Seal a plastic encoder cap to a motor's painted rear shield against dust and water jets (IP65). Take the shaft's axis as zero.

The cap's foot is a round wall, 76 mm outside and 2.7 mm thick. On its upper side is a square brow, 54 mm wide, that reaches 39 mm above the axis. Within the brow the cap's room is not round: it runs out in a flat-topped bay, 38 mm wide, that reaches 35.8 mm above the axis and has its rounded corners 39.8 mm from it. The shield has a round spigot of 70 mm that stands up inside the cap. Four M3 screws at ±36.5 mm across and ±24 mm up hold the cap. Round feet of 6.6 mm at these screws stop it 1 mm off the shield, so the seal works in a 1 mm gap. Plastic ears and a cast face will not be perfectly flat. We fit 5,000 a year.

Four small screws and a plastic foot cannot press a hard gasket tight, so this one is soft closed-cell foam. It is 1.5 mm thick, and the 1 mm gap squeezes it by a third, which takes up unevenness in both faces.

Its outline follows the foot: a 76 mm round with a 54 mm wide brow up to 39 mm. A plain 76 mm ring would leave the bay's corners open by 1.8 mm; the brow covers them, and is pressed over 3.2 mm above the bay. The hole is 70 mm, so the spigot centres the gasket during assembly, and 2.7 mm of its 3 mm width lies under the round wall. The screws and their feet stay outside the outline, 2 mm or more away, so the gasket needs no screw holes and the feet meet the shield directly. A steel-rule die cuts the shape from sheet, with no mould to pay for.

The model, in FreeCAD:

```python
"""Cap gasket."""

import math

import FreeCAD as App
import Part
from FreeCAD import Vector

CAP_SPIGOT_D = 70
CAP_D = 76
CAP_FLAT_AT = 39
CAP_GASKET_T = 1.5
CAP_BROW_W = 54


def cap_gasket_outline():
    """The cap's wall and brow; the four screws stay outside it."""
    r = CAP_D / 2
    x = CAP_BROW_W / 2
    y = math.sqrt(r**2 - x**2)  # where the brow's sides meet the wall
    wall = Part.Arc(Vector(-x, y, 0), Vector(0, -r, 0), Vector(x, y, 0)).toShape()
    brow = Part.makePolygon([
        Vector(x, y, 0),
        Vector(x, CAP_FLAT_AT, 0),
        Vector(-x, CAP_FLAT_AT, 0),
        Vector(-x, y, 0),
    ])
    return Part.Face(Part.Wire([wall] + brow.Edges))


gasket = cap_gasket_outline().extrude(Vector(0, 0, CAP_GASKET_T))
gasket = gasket.cut(Part.makeCylinder(CAP_SPIGOT_D / 2, CAP_GASKET_T))

result = gasket
Part.show(result)
```
